- Needed: one a year, for a satellite's folding solar wing.
- It holds a wire pulley on a hinge axis, fixed to the frame on one side of that hinge, so that the next hinge opens in step.
- Datum: the hinge axis, seen end-on, with the frame running away from it.
- Frame: the end of a bar, 22.2 mm thick. Its middle is 152.2 mm along from the axis and 21.4 mm to one side. It has two M4 threads, 12 mm either way along.
- On the other side a panel folds flat, its face 10.0 mm from the axis.
- Pulley: 8 mm spigot, 4 mm long; two M4 clearance holes at radius 9 mm. It must not turn.
- Load: 50 N in any direction in the pulley's plane, with 1.6 N m of torque. Used once, in vacuum.

The pulley's place and the bar's end are 152 mm apart and out of line, so the arm is a cranked flat plate. Cut from 4.76 mm 6061-T6, it needs no bend.

Its stem is 20 mm wide and centred 21.4 mm off the axis. That keeps it within the bar's own thickness, clear of the folded panel. Near the axis it widens into a head for the pulley, 40 mm across at the axis itself.

The worst pull is square to the stem. At the nearer frame screw, 140 mm away, 50 N and the torque make 8.6 N m, which is 27 MPa beside the hole. The tip gives way by 0.3 mm and turns by 0.2°, which puts a pulley of 33 mm radius out by about 0.7° in all.

An 8 mm hole centres the pulley, and two M4 threads in the plate keep it from turning.

The model, in CadQuery:

```python
"""Yoke pulley arm."""

import math
import cadquery as cq

CLEAR = {3: 3.4, 4: 4.5, 5: 5.5, 6: 6.6}
PLATE = 4.76
WING_LOW = 130
WING_CORE = 22.225
HINGE_GAP = 10.3
HINGE_EDGE = 35
FOLD = HINGE_GAP + WING_CORE / 2
KNEE_Z = WING_LOW - HINGE_EDGE
LEAF_L = 130
YOKE_W = 44.45
CROSSBAR_Z = KNEE_Z + LEAF_L + YOKE_W / 2
PULLEY_BOLTS = 9
YOKE_ARM_HOLES = [(-FOLD, KNEE_Z - CROSSBAR_Z + k) for k in (-12, 12)]
CENTRE = [(0, 0)]


def polar(radius, angle):
    return radius * math.cos(math.radians(angle)), radius * math.sin(math.radians(angle))


def bolt_circle(radius, count, start=0):
    return [polar(radius, start + 360 * k / count) for k in range(count)]


def plate(corners, thickness, radius, holes=()):
    """A flat piece on z = 0; holes are (diameter, spots)."""
    part = cq.Workplane("XY").polyline(corners).close().extrude(thickness).edges("|Z").fillet(radius)
    part = part.faces(">Z").workplane(origin=(0, 0, thickness))
    for d, spots in holes:
        part = part.pushPoints(spots).hole(d)
    return part


def pulley_arm(holes, corners):
    """Carries a pulley on a hinge line, at the origin."""
    return plate(corners, PLATE, 6, [(CLEAR[4], holes), (4, bolt_circle(PULLEY_BOLTS, 2)), (8, CENTRE)])


low = YOKE_ARM_HOLES[0][1] - 10

result = pulley_arm(YOKE_ARM_HOLES, [(17, 17), (17, -12), (10 - FOLD, -50), (10 - FOLD, low), (-FOLD - 10, low), (-FOLD - 10, -25), (-17, 17)])
```
